Each of a drone's six arms folds upward between two side plates that also hold the hub's decks apart. Please design the right-hand one, seen from the hub outward. Datum: the fold axis, x outward, z up, in mm. The inner face is 20 from the arm's centreline.

- Pivot pin, 5.98, on the axis, with a 16 mm friction washer against the inner face.
- Upper deck at z = 32: M3 screws at x = −59 and −35. Lower deck at z = −44: M4 at x = −59 and −24. All lie 24 from the centreline.
- An adjustable stop with a 5.98 shank at (−33.3, −33.3), free of play; its 10 mm head lies inside, its nut outside.
- An M5 set screw at (7.2, −20.8), which needs a thread.

Loads: 0.7 kN at the pivot and 0.3 kN at the stop. A hard landing pulls 1.6 kN at x = −59 and pushes 2.0 kN at x = −24. Outdoors, dry; 360 a year.

The cheek is hinge plate and deck pillar in one, so it is milled from 6061-T6 plate and its edges are tapped in a jig. The thickness of 8 mm comes from those edges: an M4 thread keeps 2 mm of metal on either side.

The outline is a C. Two tails reach inward to the deck screws at x = −59, and the space between them is left out. The lower tail is 13 mm high. The landing's 1.6 kN acts 5 mm from its root, which gives 8 N m on 225 mm³, or 36 MPa.

Two pockets, 5.5 mm deep, lighten the inner face and leave a 2.5 mm web. They stay at least 8.5 mm from the pivot, so that the friction washer bears on a whole face, and they step round the upper M3 thread at x = −35.

The stop's hole is reamed to 6 mm, because any play there would show at the rotor. The top outer corner is a large round of 65 mm radius.

CAD program (build123d, mm):

```python
"""Right hinge cheek. It carries the adjustable stop (REST_AT) in a reamed hole.
The origin is on the fold axis, in the inner face, 20 from the arm's centreline; the cheek lies toward -y."""

import math
from build123d import *

M_PITCH = {2: 0.4, 2.5: 0.45, 3: 0.5, 4: 0.7, 5: 0.8, 6: 1}
LOCK = (-33, -33)
PIN_D = 6
REST_THROW = 0.4
CHEEK_T = 8
CHEEK_ARC = 65
CHEEK_HEEL, CHEEK_NOSE, CHEEK_FOOT = -65, 21, -44
CHEEK_TOP = LOCK[1] + CHEEK_ARC
CHEEK_POCKET = 5.5
INNER_SCREW_X, TOP_SCREW_X, POST_X = -59, -35, -24
STOP_R = 22
STOP_ANGLE = 289
STOP_THREAD = 5
DRAIN_X, DRAIN_D = 13, 4
STUD_SUNK = 8
Y = Vector(0, 1, 0)
Z = Vector(0, 0, 1)
ON = (Align.CENTER, Align.CENTER, Align.MIN)


def polar(r, angle):
    return r * math.cos(math.radians(angle)), r * math.sin(math.radians(angle))


def outline(points, plane=Plane.XY):
    """A sketch through corners (u, v) or (u, v, radius)."""
    spots, arcs = [Vector(*p[:2]) for p in points], []
    for k, p in enumerate(points):
        here = spots[k]
        if len(p) < 3:
            arcs.append((here, None, here))
            continue
        back, on = (spots[k - 1] - here).normalized(), (spots[(k + 1) % len(spots)] - here).normalized()
        half = math.radians(back.get_angle(on)) / 2
        run = p[2] / math.tan(half)
        arcs.append((here + back * run, here + (back + on).normalized() * (p[2] / math.sin(half) - p[2]), here + on * run))
    edges = []
    for (start, middle, end), following in zip(arcs, arcs[1:] + arcs[:1]):
        if middle is not None:
            edges.append(Edge.make_three_point_arc(start, middle, end))
        if (following[0] - end).length > 1e-6:
            edges.append(Edge.make_line(end, following[0]))
    return plane * Face(Wire(edges))


def boss(d, length, places, along=Z, mode=Mode.ADD):
    with Locations(*[Plane(p, z_dir=along).location for p in places]):
        Cylinder(d / 2, length, align=ON, mode=mode)


def drilled(d, depth, places, along=-Z, lead=0):
    boss(d, depth, places, along, Mode.SUBTRACT)
    if lead:
        with Locations(*[Plane(p, z_dir=along).location for p in places]):
            Cone(d / 2 + lead, d / 2, lead, align=ON, mode=Mode.SUBTRACT)


def tapped(d, depth, places, along=-Z):
    """Blind threads, with three pitches of core hole beyond them."""
    drilled(d, depth, places, along)
    drilled(d - M_PITCH[d], depth + 3 * M_PITCH[d], places, along)


def cut(sketches, depth, along=Z):
    for sketch in sketches:
        extrude(sketch, depth, along, mode=Mode.SUBTRACT)


STOP_AT, REST_WAY = polar(STOP_R, STOP_ANGLE), Vector(-LOCK[0], 0, -LOCK[1]).normalized()
REST_AT = Vector(LOCK[0], 0, LOCK[1]) - REST_WAY * REST_THROW


def hinge_cheek():
    """The cheek before it is mirrored, toward +y and without the adjustable stop's hole. The inner face is y = 0."""
    shoulder = LOCK[1] + math.sqrt(CHEEK_ARC ** 2 - (CHEEK_NOSE - LOCK[0]) ** 2)
    rake = (CHEEK_NOSE - LOCK[0]) / (shoulder - LOCK[1])
    apex = (CHEEK_NOSE - (CHEEK_TOP - shoulder) / rake, CHEEK_TOP, CHEEK_ARC)
    with BuildPart() as cheek:
        extrude(outline([(CHEEK_HEEL, CHEEK_FOOT, 1), (-17, CHEEK_FOOT, 4), (-6, -33, 6), (CHEEK_NOSE, -33, 3), (CHEEK_NOSE, shoulder), apex,
                         (CHEEK_HEEL, CHEEK_TOP, 1), (CHEEK_HEEL, 21, 2), (-44, 21, 9), (-44, -20, 10), (-54, -31, 6), (CHEEK_HEEL, -31, 2)], Plane.XZ), CHEEK_T, Y)
        cut([outline([(-41, 20, 3), (-30, 20, 2), (-30, 29, 3), (-9, 24, 3), (-9, -2, 3), (-27, -2, 3), (-27, -24, 3), (-41, -24, 3)], Plane.XZ),
             outline([(9.5, 6, 3), (18, 0, 3), (18, -15, 3), (-8, -15, 3), (-8, -8.5, 3), (9.5, -8.5, 6)], Plane.XZ)], CHEEK_POCKET, Y)
        drilled(PIN_D, CHEEK_T, [(0, 0, 0)], Y)
        drilled(DRAIN_D, CHEEK_T, [(DRAIN_X, 0, 0)], Y)
        drilled(STOP_THREAD, CHEEK_T, [(STOP_AT[0], 0, STOP_AT[1])], Y)
        tapped(3, 7, [(x, CHEEK_T / 2, CHEEK_TOP) for x in (INNER_SCREW_X, TOP_SCREW_X)])
        tapped(4, STUD_SUNK + 1, [(x, CHEEK_T / 2, CHEEK_FOOT) for x in (INNER_SCREW_X, POST_X)], Z)
    return cheek.part


with BuildPart() as cheek:
    add(hinge_cheek())
    drilled(PIN_D, CHEEK_T, [REST_AT], Y)
    mirror(about=Plane.XZ, mode=Mode.REPLACE)

result = cheek.part
```
